The barrel of a 200 mm trolley wheel joins a solid rubber tyre to a ring gear inside it and to the two covers that carry it on the axle, in wet yards; 6,000 are needed a year. Measured from its mid-plane, the tyre's bore is 123 mm relaxed and 49 mm wide; each cover has a 109.96 mm spigot that reaches in from 31.5 to 27 mm, and six M4 screws on a 117 mm circle that enter 8.5 mm; the ring gear, 109.92 mm across with six lugs out to radius 58.5, rests with a thin sheet under it at +9.5 mm, and its six M3 screws, on a 110 mm circle midway between the cover screws, end at +2 mm. A rotor of radius 50 turns inside from -30 to +5 mm, and the barrel carries 1,960 N and passes 50 N m from gear to tyre.

A barrel with ribs, pads and flanges at 6,000 a year suits die-cast A380, with its seats and rims turned. The seat is 126 mm across, so the tyre stretches by 2.4% and is bonded. Twenty ribs, 1.2 mm high with 45 degree flanks, bite into the rubber. The wall under the tyre is 3.1 to 3.8 mm, as the inside drafts at 1.2 degrees both ways from +9.5 mm.

Six inner ribs hold the M4 threads, 10 mm deep at each end. Their inner faces are bored to 110 mm at both ends. On the gear side one bore locates both ring gear and cover, so the gear runs true to the wheel bearing. Between the ribs six pads, 8 mm deep, give the M3 screws 7.5 mm of thread. The pads stop at radius 51.3, clear of the rotor.

The model, in CadQuery:

```python
"""Shell."""

import math
import cadquery as cq

SEAT_R, SEAT_Z, FLANGE_R, FLANGE_Z, RIM_Z, SHELL_Z = 63, 24.5, 66, 25.5, 28, 31.5
TYRE_RIBS, TYRE_RIB_HIGH, TYRE_RIB_Z = 20, 1.2, 22  # all round the seat, they bite into the tyre
SHELL_IN_R, SHELL_DRAFT, RIB_R, PAD_Z, PAD_HIGH, PAD_W = 59.2, 1.2, 4.6, 9.5, 8, 7.4
SCREWS, SCREW_R, SCREW_TAP, SCREW_DRILL = 6, 58.5, 10, 13
COVER_R = 62
SPIGOT_R = 55
SPIGOT_Z = 27
RING_SCREW_R = 55


def lean(length, angle):
    """What a wall of that length gives way at that draft."""
    return length * math.tan(math.radians(angle))


def turned(points):
    """A body of revolution about z from its (r, z) corners."""
    return cq.Workplane("XZ").polyline(points).close().revolve(360, (0, 0), (0, 1))


def around(body, count, start=0):
    """Copies of a body, evenly spaced about z."""
    return cq.Workplane("XY").newObject(
        [body.val().rotate(cq.Vector(0, 0, 0), cq.Vector(0, 0, 1), start + 360 * i / count) for i in range(count)]
    )


def tapped(d, core, thread, depth):
    """A blind tapped hole that goes down from z = 0."""
    return turned([(0, 0), (d / 2, 0), (d / 2, -thread), (core / 2, -thread), (core / 2, -depth), (0, -depth - 0.3 * core)])


def shell_casting(stock=0):
    """The barrel with its tyre ribs, six screw ribs and six ring gear pads; stock lies on its end faces and rims."""
    end = SHELL_Z + stock
    rim = [(SEAT_R, SEAT_Z), (FLANGE_R + stock, FLANGE_Z + stock / 3), (FLANGE_R + stock, RIM_Z + stock / 2), (COVER_R + 0.5 + stock / 2, end)]
    barrel = (
        turned([
            *rim,
            (SHELL_IN_R + lean(end - PAD_Z, SHELL_DRAFT), end),
            (SHELL_IN_R, PAD_Z),
            (SHELL_IN_R + lean(end + PAD_Z, SHELL_DRAFT), -end),
            *[(r, -z) for r, z in rim[::-1]],
        ])
        .edges()
        .filter(lambda e: e.geomType() == "CIRCLE" and abs(e.radius() - SEAT_R) < 0.01)
        .fillet(1)
    )

    rib = (
        turned([(0, -end), (RIB_R - lean(end + PAD_Z, 1), -end), (RIB_R, PAD_Z), (RIB_R - lean(end - PAD_Z, 1), end), (0, end)])
        .cut(cq.Workplane("YZ", origin=(2.5, 0, 0)).rect(4 * RIB_R, 4 * end).extrude(RIB_R))
        .translate((SCREW_R, 0, 0))
    )
    shell = (
        barrel.union(around(rib, SCREWS))
        .edges()
        .filter(lambda e: e.geomType() == "BSPLINE")
        .fillet(1)
    )

    foot, tip = SEAT_R - 0.3, SEAT_R + TYRE_RIB_HIGH
    tyre_rib = (
        cq.Workplane("XY", origin=(0, 0, -TYRE_RIB_Z))
        .polyline([(foot, -TYRE_RIB_HIGH - 0.7), (tip, -0.4), (tip, 0.4), (foot, TYRE_RIB_HIGH + 0.7)])
        .close()
        .extrude(2 * TYRE_RIB_Z)
    )
    shell = shell.union(around(tyre_rib, TYRE_RIBS))

    # the pads narrow downwards
    pad = (
        cq.Workplane("XY")
        .placeSketch(cq.Sketch().rect(PAD_W + 6.4, PAD_W).vertices().fillet(3))
        .extrude(PAD_HIGH, taper=3)
        .rotate((0, 0, 0), (1, 0, 0), 180)
        .translate((RING_SCREW_R + 3.2, 0, PAD_Z))
        .intersect(cq.Workplane("XY").circle(SEAT_R - 1).extrude(end))
    )
    return shell.union(around(pad, SCREWS, 30))


casting, hole = shell_casting(), tapped(4, 3.3, SCREW_TAP, SCREW_DRILL).translate((SCREW_R, 0, SHELL_Z))
seats = [
    turned([(0, side * floor), (SPIGOT_R, side * floor), (SPIGOT_R, side * (SHELL_Z - 0.5)), (SPIGOT_R + 0.5, side * SHELL_Z), (0, side * SHELL_Z)])
    for side, floor in ((1, PAD_Z + 0.2), (-1, SPIGOT_Z - 1))
]
ring_screw = cq.Workplane("XY").center(RING_SCREW_R, 0).circle(1.5).extrude(2 * PAD_Z)

result = (
    casting.cut(seats[0])
    .cut(seats[1])
    .cut(around(hole, SCREWS))
    .cut(around(hole.mirror("XY"), SCREWS))
    .cut(around(ring_screw, SCREWS, 30))
)
```
